Two ribs on the back of a steel vacuum pot carry its lid hinge. Datum is the hinge pin's axis, 395 mm behind the pot's axis; the pot's outside radius is 305 mm and its wall is 5 mm steel. Each rib's inner face lies 30 mm from the hinge's middle plane. A hinge cheek bolts flat to its outer face with two M10 bolts, 100 and 160 mm straight below the pin, and must clear a bush flange that reaches 39 mm from the middle. An M8 ball stud for a gas strut goes in 60 mm ahead of the pin and 235 mm below it, and pushes down with 0.8 kN. The cheek brings a bending moment of about 180 N m when the lid lands open. Moving lid parts sweep a radius of 68 mm below the pin. Make 600 a year.

The rib turns three fixing points into one long seam on the shell. A laser-cut plate of S355 does it, welded along a straight edge 187 mm long, so 180 N m and the strut's push spread over a good length of the 5 mm wall. Thickness follows from the neighbours: 10 mm puts the cheek 40 mm from the middle, 1 mm clear of the bush flange. It also gives the M10 and M8 holes full threads in the plate, so no loose nuts are needed for the cheek bolts. The top edge stays 80 mm below the pin, 12 mm outside the sweep of the lid's parts. Below the bolts the outline slants in towards the strut's stud, where the reach isn't needed. Outer corners have 10 mm radii. The rib is powder coated with the threads masked.

CAD program (CadQuery, mm):

```python
"""Hinge rib."""

from math import sqrt
import cadquery as cq

BORE = 600
WALL = 5
SHELL_R = BORE / 2 + WALL
HINGE_Y = 395
LUG_X = 30
RIB_T, CHEEK_R = 10, 20
BOLTS_AT = [(0, -100), (0, -160)]
BOLT_D = 10
STRUT_FOOT = (-60, -235)
EAR_R = 16
STRUT_THREAD = 8


def rib_blank():
    shell = sqrt(SHELL_R**2 - LUG_X**2) - HINGE_Y
    top, low = BOLTS_AT[0][1] + CHEEK_R, STRUT_FOOT[1] - 2 * EAR_R
    return (
        cq.Workplane("XY")
        .polyline([
            (shell, low),
            (STRUT_FOOT[0] + EAR_R, low),
            (CHEEK_R, BOLTS_AT[1][1] - CHEEK_R),
            (CHEEK_R, top),
            (shell, top),
        ])
        .close()
        .extrude(RIB_T)
        .edges("|Z and (not <X)")
        .fillet(10)
    )


result = (
    rib_blank()
    .faces(">Z")
    .workplane(origin=(0, 0, 0))
    .pushPoints(BOLTS_AT)
    .hole(BOLT_D)
    .pushPoints([STRUT_FOOT])
    .hole(STRUT_THREAD)
)
```
